The right rear wheel of a model car bolts to this hub, which turns on the axle and takes its drive from a friction ring. We make 1,000 a year. Distances run outboard from the ring's outer face.

- Ring: 16 mm outside, with an 8.1 mm D-shaped hole whose flat is 3.6 mm from centre. Balls press it on a 12.4 mm circle. Another part ends at -0.7 mm.
- Axle: 3 mm, with a 3 × 6 × 2 mm ball bearing for the hub.
- Thrust bearing: 8 mm outside, seated at 2.2 mm, pushing inboard with 65 N. The ball bearing must do the centring.
- Wheel: web face at 4.2 mm, two M2 clearance holes 11.8 mm apart, and an 8.4 mm middle hole. A 10.2 mm collar reaches back to 1.4 mm. It is open at the screws, with ribs 34 degrees to either side. The rim's 15.7 mm bore starts at 0.7 mm.

Torque is 24 N mm.

A 7.9 mm spigot with a flat, 0.4 mm long, turns the ring and stays 0.3 mm clear of the part behind it. A disc 1 mm thick backs the ring under the balls. It is 15.4 mm across because it enters the rim's 15.7 mm bore.

The body is 10.17 mm in diameter, so the wheel's collar centres on it with 0.03 mm of play. Two lobes 3.4 mm wide pass through the collar's gaps and carry the M2 threads for the wheel screws.

The ball bearing presses into a 5.99 mm seat. The thrust bearing lies in an 8.2 mm recess, 2 mm deep, where it can float and does not fight the other bearing. Its ledge has about 22 mm², so 65 N gives 3 MPa.

Those loads allow 6061 aluminium, milled and anodised, which keeps a turning part light.

The part in OpenSCAD (millimetres):

```openscad
// Diff hub.

$fn = 96;

SIDES = [1, -1]; // left, right
M2 = 2;
BEARING_SEAT = 5.99;
BEARING_LIP = 0.6;
HALF_WIDTH = 42.5;
REAR_W = 14.5;
REAR_WEB_AT = 3.5;
RIM_PILOT = 10.2; // the collar inside a rear rim's ribs centres it on the hub
PILOT_PLAY = 0.03;
REAR_IN = HALF_WIDTH - REAR_W;
CARRIER_Y = 18.5;
CARRIER_T = 3.5;
END_PLAY = 0.2;
SHOULDER = CARRIER_Y + CARRIER_T + BEARING_LIP + END_PLAY / 2;
FLANGE_T = 0.9;
FLANGE_GAP = 0.2;
SPIGOT_D = 7.9;
SPIGOT_FLAT = 3.5;
HUB_SPIGOT = 0.4;
RING_T = 0.5;
BALL_D = 2;
RINGS_Y = SHOULDER + FLANGE_GAP + FLANGE_T;
GEAR_Y = RINGS_Y + 2 * RING_T + BALL_D / 2;
HUB_Y = GEAR_Y + BALL_D / 2 + RING_T;
HUB_W = REAR_IN + REAR_WEB_AT - HUB_Y;
HUB_D = RIM_PILOT - PILOT_PLAY;
HUB_LOBE_W = 3.4;
HUB_NECK_R = 1.6;
WHEEL_SCREWS = 11.8;
HUB_DISC_D = 15.4;
HUB_DISC_T = 1;
THRUST_SEAT_D = 8.2;
THRUST_SEAT = 2; // the thrust bearing floats, as the radial one centres the hub
eps = 0.01;

function pair(x, y) = [for (s = SIDES) [x, s * y]];

WHEEL_HOLES = pair(0, WHEEL_SCREWS / 2);

module d_shape(d, flat) {
    intersection() {
        circle(d = d);
        translate([-d, -d]) square([d + flat, 2 * d]);
    }
}

// The round body and two lobes that lie between a rear rim's ribs.
module hub_body() {
    linear_extrude(HUB_W)
        offset(r = -HUB_NECK_R) offset(delta = HUB_NECK_R) {
            circle(d = HUB_D);
            hull()
                for (p = WHEEL_HOLES)
                    translate(p) circle(d = HUB_LOBE_W);
        }
}

module hub() {
    difference() {
        union() {
            hub_body();
            cylinder(d = HUB_DISC_D, h = HUB_DISC_T);
            translate([0, 0, -HUB_SPIGOT])
                linear_extrude(HUB_SPIGOT + HUB_DISC_T / 2)
                    d_shape(SPIGOT_D, SPIGOT_FLAT);
        }
        translate([0, 0, -HUB_SPIGOT - eps])
            cylinder(d = BEARING_SEAT, h = HUB_SPIGOT + HUB_W + 2 * eps);
        translate([0, 0, HUB_W - THRUST_SEAT])
            cylinder(d = THRUST_SEAT_D, h = THRUST_SEAT + eps);
        for (p = WHEEL_HOLES)
            translate([p[0], p[1], -eps])
                cylinder(d = M2, h = HUB_W + 2 * eps);
    }
}

hub();
```
